The torque of an underwater robot's joint leaves its shaft through one removable arm of a fork, up to 2.8 N m about the shaft, and a neighbouring joint can bend the arm with as much again. Taking the shaft's axis as z, the shaft ends at z = 33.1 in a 8.96 mm square with 2 mm corner radii and an M3 thread; the fork's plastic base offers a seat at z = 30 from x = −45 to −36, 30.06 mm wide, with pilots for 3 mm screws at (−41, ±10.5). A housing turns 90° each way below z = 29, a float lies on top from z = 35, fresh water may reach everything, and the workshop needs 36 a year.

The room between seat and float is 5 mm, and the arm uses all of it. It is a 30 mm strap with a round end about the shaft, milled from 6061 and anodised against the water. Its width fills the seat with 0.03 mm a side, so the seat's flanks share the torque with the two screws.

A 20 mm hole at x = −22 lightens it. Only 10 mm of width is left there, and that is the section to check. If this arm bears the neighbour's whole moment, the stress is 2,800 / (10 × 5² / 6) = 67 MPa, about a quarter of yield.

The shaft's square enters a 9 mm pocket 3.1 mm deep, with 2 mm corners that a small end mill can cut. The 1.9 mm left above takes a countersunk M3 screw, so no screw head stands up under the float.

CAD program (build123d, mm):

```python
"""Drive arm."""

from build123d import *

PITCH = 90
SIDE = 70
END = PITCH / 2  # from a joint's axis to either flange face
ARM_CHAMFER = 0.4
DRIVE_ARM_T = 5
DRIVE_ARM_W = 30
ARM_SCREW_X = -41
ARM_SCREW_Y = 10.5
ARM_HOLE_D, ARM_HOLE_X = 20, -22  # lightening
SQUARE = 9
SQUARE_R = 2
SQUARE_DEPTH = 3.1
HALF = SIDE / 2
ARM_Z = HALF - DRIVE_ARM_T
ARM_SCREWS = [(ARM_SCREW_X, side * ARM_SCREW_Y) for side in (1, -1)]


def nose_outline(radius, back):
    with BuildSketch() as outline:
        with BuildLine():
            Polyline((0, radius), (back, radius), (back, -radius), (0, -radius))
            ThreePointArc((0, -radius), (-radius, 0), (0, radius))
        make_face()
    return outline.sketch


def drive_arm_outline(more=0.0):
    return nose_outline(DRIVE_ARM_W / 2 + more, END).rotate(Axis.Z, 180)


with BuildPart() as arm:
    with BuildSketch(Plane.XY.offset(ARM_Z)):
        add(drive_arm_outline())
    extrude(amount=DRIVE_ARM_T)
    chamfer(arm.faces().sort_by(Axis.Z)[-1].edges(), ARM_CHAMFER)
    with Locations((ARM_HOLE_X, 0, HALF)):
        Hole(ARM_HOLE_D / 2)
    with BuildSketch(Plane.XY.offset(ARM_Z)):  # takes the shaft's square
        RectangleRounded(SQUARE, SQUARE, SQUARE_R)
    extrude(amount=SQUARE_DEPTH, mode=Mode.SUBTRACT)
    with Locations((0, 0, HALF)):
        CounterSinkHole(1.7, 3.4, counter_sink_angle=90)  # ISO 10642 M3
        with Locations(*ARM_SCREWS):
            CounterSinkHole(1.7, 3, counter_sink_angle=90)

result = arm.part
```
